Air enters and leaves a dry vacuum pump through this box on its front plate. Datum: plate centre; rim z = 0, outward positive; mm.

- Plate: 1.2 gasket; M5 screws at radius 86, at 45, 135, 215 and 315°. Suction air arrives at (−45, 49) and enters the pump at (−38, −22). Exhaust arrives at (45, 18) and leaves at (45, 49).
- Paper cartridge over the pump's inlet: 53 across, 47 long, 26 bore. Its 4.5 thick end seals need 20% squeeze. It must stay in the box when that comes off.
- Vacuum regulator on the suction side at (0, 47.5): G1/2, 12 long, on a 21 × 26 fibre ring seated at z = 56.
- End cover: two M6 screws at (±45, −28), seats at z = 64.
- Room: 88 each side, 70 deep.
- Suction 85 kPa below the room, exhaust 20 kPa above; warm, dry air.
- 4,000 a year.

Two chambers, a threaded port, two posts and a cartridge holder in one airtight piece suit a die casting. It is A380 with walls near 4 mm and 1.6° of draft; the rim is milled and the threads are cut afterwards.

The dividing wall stands at x = 21. In the middle it would run through the regulator's port at x = 0.

The chambers are 44 mm deep. With the gasket that leaves 45.2 mm for the 47 mm cartridge, so each seal is squeezed 0.9 mm, or 20%. A hollow spigot, 26.7 mm at its root, grips the cartridge's 26 mm bore and keeps it in the box.

The 4 mm roof carries the vacuum. Taken as a strip across the 94 mm suction chamber, it sees 0.085 × 94² / 8 ÷ (4² / 6) = 35 MPa, low for A380.

A boss gives the regulator 12 mm of thread and a recess that centres its ring. The posts' M6 holes end level with the roof's outer face, so they open no leak.

The model, in CadQuery:

```python
"""Filter box."""

from math import cos, hypot, radians, sin
import cadquery as cq

SIDES = (-1, 1)
M6 = (6, 1, 5)
G12 = (20.955, 1.814, 19)
RING_SEAT = 26.25
RING_SUNK = 1
AXIS_Z = 113
ECCENTRIC = 5.5
FLANGE_D = 160
EAR_ANGLES = (45, 135, 215, 315)
INLET_AT = 210
EAR_R, EAR_D, EAR_T = 86, 16, 8
BOX_R, BOX_WALL, BOX_DEPTH, BOX_DRAFT, DIVIDER_X = 78.5, 4, 44, 1.6, 21
BOSS_TOP, POST_TOP, POST_Y, POST_DOWN = 56, 64, 45, 28
CARTRIDGE_R = 44
CARTRIDGE_BORE = 26
HOLDER_L = 16
HOLDER_GRIP = 0.35
BORE_Z = AXIS_Z - ECCENTRIC
KNOB_Z = 155


def polar(r, angle):
    return r * cos(radians(angle)), r * sin(radians(angle))


EARS = [polar(EAR_R, a) for a in EAR_ANGLES]
POSTS = [(s * POST_Y, -POST_DOWN) for s in SIDES]
REGULATOR, CARTRIDGE = (0, KNOB_Z - BORE_Z), polar(CARTRIDGE_R, INLET_AT)
TAP_DEPTH = {"motor": 13.5, "cylinder": 16, "plate": 11, "lug": 14, "post": 11.5}


def turned(*profile):
    """A solid of revolution about z, from (radius, z) corners."""
    return cq.Workplane("XZ").polyline(profile).close().revolve(360, (0, 0, 0), (0, 1, 0))


def tapped(thread, depth):
    """The room of a blind tapped hole below z = 0, as a rule drilled three pitches deeper."""
    d, pitch, drill = thread
    drill_depth = depth + 3 * pitch
    return turned(
        (0, 0),
        (0, -drill_depth - 0.3 * drill),
        (drill / 2, -drill_depth),
        (drill / 2, -depth),
        (d / 2, -depth),
        (d / 2, 0),
    )


def eared(r):
    """A disc with the four ears of the filter box's screws."""
    outline = cq.Sketch().circle(r)
    for a in EAR_ANGLES:
        outline = outline.push([cq.Location(cq.Vector(*polar(EAR_R / 2, a), 0))]).rect(EAR_R, EAR_D, angle=a).reset()
    return (
        outline.push(EARS)
        .circle(EAR_D / 2)
        .reset()
        .clean()
        .vertices()
        .filter(lambda v: abs(hypot(v.X, v.Y) - r) < 0.01 and abs(v.Y) > 1)
        .fillet(4)
        .reset()
    )


def chambers(r, bar):
    """The suction and muffler chambers, either side of the dividing bar."""
    return (
        cq.Sketch()
        .circle(r)
        .push([(DIVIDER_X, 0)])
        .rect(bar, 2 * BOX_R, mode="s")
        .reset()
        .clean()
        .vertices()
        .filter(lambda v: abs(v.Y) > 1)
        .fillet(4)
        .reset()
    )


def box_casting():
    roof = BOX_DEPTH + BOX_WALL
    box = cq.Workplane().circle(BOX_R).extrude(roof, taper=BOX_DRAFT).edges(">Z").fillet(4)
    box = box.union(cq.Workplane().placeSketch(eared(FLANGE_D / 2)).extrude(EAR_T, taper=2))
    for places, r, top in (([REGULATOR], 15.5, BOSS_TOP + RING_SUNK), (POSTS, 7, POST_TOP)):
        box = box.union(
            cq.Workplane(origin=(0, 0, roof)).pushPoints(places).circle(r).extrude(top - roof, taper=2)
        )
    box = (
        box.edges("%CIRCLE")
        .filter(lambda e: abs(e.Center().z - roof) < 0.01 and e.radius() < 20)
        .fillet(1.5)
    )
    rooms = (
        cq.Workplane()
        .placeSketch(chambers(BOX_R - BOX_WALL, BOX_WALL - 1))
        .extrude(BOX_DEPTH, taper=BOX_DRAFT)
        .edges(">Z")
        .fillet(1.5)
    )
    box = box.cut(rooms)
    # the cartridge's seal is pushed tight onto this spigot
    r = CARTRIDGE_BORE / 2 + HOLDER_GRIP
    spigot = turned((r - 3.4, 0), (r - 2.6, -HOLDER_L), (r - 1.1, -HOLDER_L), (r - 0.4, 2 - HOLDER_L), (r, 0))
    box = box.union(spigot.translate((*CARTRIDGE, BOX_DEPTH)))
    return (
        box.edges("%CIRCLE")
        .filter(lambda e: abs(e.Center().z - BOX_DEPTH) < 0.01 and e.IsClosed())
        .fillet(0.6)
    )


box = (
    box_casting()
    .copyWorkplane(cq.Workplane(origin=(0, 0, EAR_T)))
    .pushPoints(EARS)
    .hole(5.5)
    .copyWorkplane(cq.Workplane(origin=(0, 0, BOSS_TOP + RING_SUNK)))
    .pushPoints([REGULATOR])
    .cboreHole(G12[0], RING_SEAT, RING_SUNK)  # ISO 228 G1/2
)
for x, y in POSTS:
    box = box.cut(tapped(M6, TAP_DEPTH["post"]).translate((x, y, POST_TOP)))

result = box
```
